Wanted: the moving piece of a small slide, joining rail block, ball nut and torch arm. Datum is the ball screw's axis, over the block's middle.

- Block: top 8.5 mm below the axis; M3 threads 15 mm apart across and 10 mm along.
- Nut: body 14 mm in diameter, 12 mm long. The flange, at its rear, is 27 mm wide, 18 mm high and 4 mm thick. It seats 24 mm behind the middle, with two M3 button-head screws 10.5 mm each side.
- Torch arm: vertical face 15.5 mm right; four M3 screws, 4 mm ahead and 10 mm behind the middle, 4.5 mm below and 9 mm above the axis.
- Home switch: inductive, rated 0.8 mm on steel; its face is 13.9 mm left, at axis height, and at the front end of travel 21.5 mm behind the middle.
- At the rear end of travel a wall stands 30.5 mm behind the middle. The nut and its screws must not hit it.
- Room: 18 mm to the left, 16 mm above. At the right the slide's box leaves less: from 14 mm out the lid's edge hangs down to 13.5 mm above the axis, and from 10.6 mm out a lip stands up to 9.5 mm below it.

Torch 1 kg, 68 mm to the right; weave force 50 N. 120 a year.

The switch decides the material. It senses steel at 0.8 mm but aluminium at only about half that, and the carrier passes 0.4 mm away. C45 is sensed safely and holds M3 threads in thin walls. Nickel protects it.

One milled piece joins three faces. A 3.5 mm plate lies on the rail's block. Behind it a boss 12 mm long and 27 mm wide takes the nut in a 14 mm bore; the boss's left side is also what the switch sees. At the right, a wall 4.5 mm thick and 21 mm high takes the torch arm. It runs into the boss, which stiffens it against the torch's 10 N x 68 mm = 0.7 N m. The weave force loads it more: if all of it meets the torch, 50 N x 68 mm = 3.4 N m turns the arm about the vertical. Beside the rear screws' holes 15 mm of the wall's height is left, so its section modulus is 15 x 4.5² / 6 = 51 mm³ and the stress 3400 / 51 = 67 MPa. C45 yields above 300 MPa.

With its screw heads the nut ends 29.7 mm behind the middle. A roof over the flange reaches 30.5 mm, so the carrier strikes the rear wall first and the nut never does.

The model, in OpenSCAD:

```openscad
// Weave carrier. Origin on the ball screw, over the middle of the rail's block. A roof over the nut's flange is the rear stop.

$fn = 96;
eps = 0.01;

// Rotations that point a hole's z axis out of its face
DOWN = [180, 0, 0];
BACK = [-90, 0, 0];
RIGHT = [0, 90, 0];

PITCH = 0.5;  // M3
CLEARANCE = 3.4;  // M3
SLIP = 0.02;
LEAD = 0.3;  // lead-in chamfer of seats and reamed holes
CARRIER_SCREWS = [for (x = [-7.5, 7.5], y = [-5, 5]) [x, y]];
CARRIER_Z = [-8.5, -5];
CARRIER_END = 30.5;
NUT_BOSS_Y = [12, 24];
NUT_BOSS_TOP = 12.5;
BALL_NUT = 14;
NUT_FLANGE = [27, 18];
BALL_NUT_SCREWS = [[-10.5, 0], [10.5, 0]];
ARM_FACE_X = 15.5;
ARM_PAD_X = 11;
ARM_PAD_FILLET = 3.1;
ARM_SCREW_Z = [-4.5, 9];

bottom = CARRIER_Z[0];
deck = CARRIER_Z[1];
front = NUT_BOSS_Y[0];
seat = NUT_BOSS_Y[1];
half = NUT_FLANGE[0] / 2;

module block(xs, ys, zs) {
    translate([xs[0], ys[0], zs[0]])
        cube([xs[1] - xs[0], ys[1] - ys[0], zs[1] - zs[0]]);
}

// Holes from a face that looks along way.
module holes(points, way, d, depth, lead = 0) {
    for (p = points)
        translate(p) rotate(way) {
            translate([0, 0, -depth])
                cylinder(d = d, h = depth + eps);
            if (lead > 0)
                translate([0, 0, -lead])
                    cylinder(r1 = d / 2, r2 = d / 2 + lead + eps, h = lead + eps);
        }
}

// Blind threads, drilled three pitches deeper.
module tapped(points, way, m, depth) {
    holes(points, way, m, depth);
    holes(points, way, m - PITCH, depth + 3 * PITCH);
}

module arm_pad() {
    r = ARM_PAD_FILLET;
    translate([0, 0, bottom])
        linear_extrude(NUT_BOSS_TOP - bottom)
            polygon(concat(
                [[ARM_PAD_X, -9], [ARM_FACE_X, -9], [ARM_FACE_X, seat], [0, seat], [0, front]],
                [for (i = [0:24]) let (a = 90 - i * 90 / 24)
                    [ARM_PAD_X - r + r * cos(a), front - r + r * sin(a)]]
            ));
}

difference() {
    union() {
        block([-10.5, ARM_FACE_X], [-9, front], CARRIER_Z);
        block([-half, half], NUT_BOSS_Y, [bottom, NUT_BOSS_TOP]);
        block([-half, half], [seat, CARRIER_END], [NUT_FLANGE[1] / 2 + 0.2, NUT_BOSS_TOP]);
        arm_pad();
    }
    holes([[0, seat, 0]], BACK, BALL_NUT + SLIP, seat - front + eps, LEAD);
    tapped([for (p = BALL_NUT_SCREWS) [p[0], seat, p[1]]], BACK, 3, 7);
    holes([for (p = CARRIER_SCREWS) [p[0], p[1], bottom]], DOWN, CLEARANCE, deck - bottom + eps);
    holes([for (z = ARM_SCREW_Z) [ARM_FACE_X, -4, z]], RIGHT, 3, ARM_FACE_X - ARM_PAD_X + eps);
    holes([for (z = ARM_SCREW_Z) [ARM_FACE_X, 10, z]], RIGHT, 3, 6);
}
```
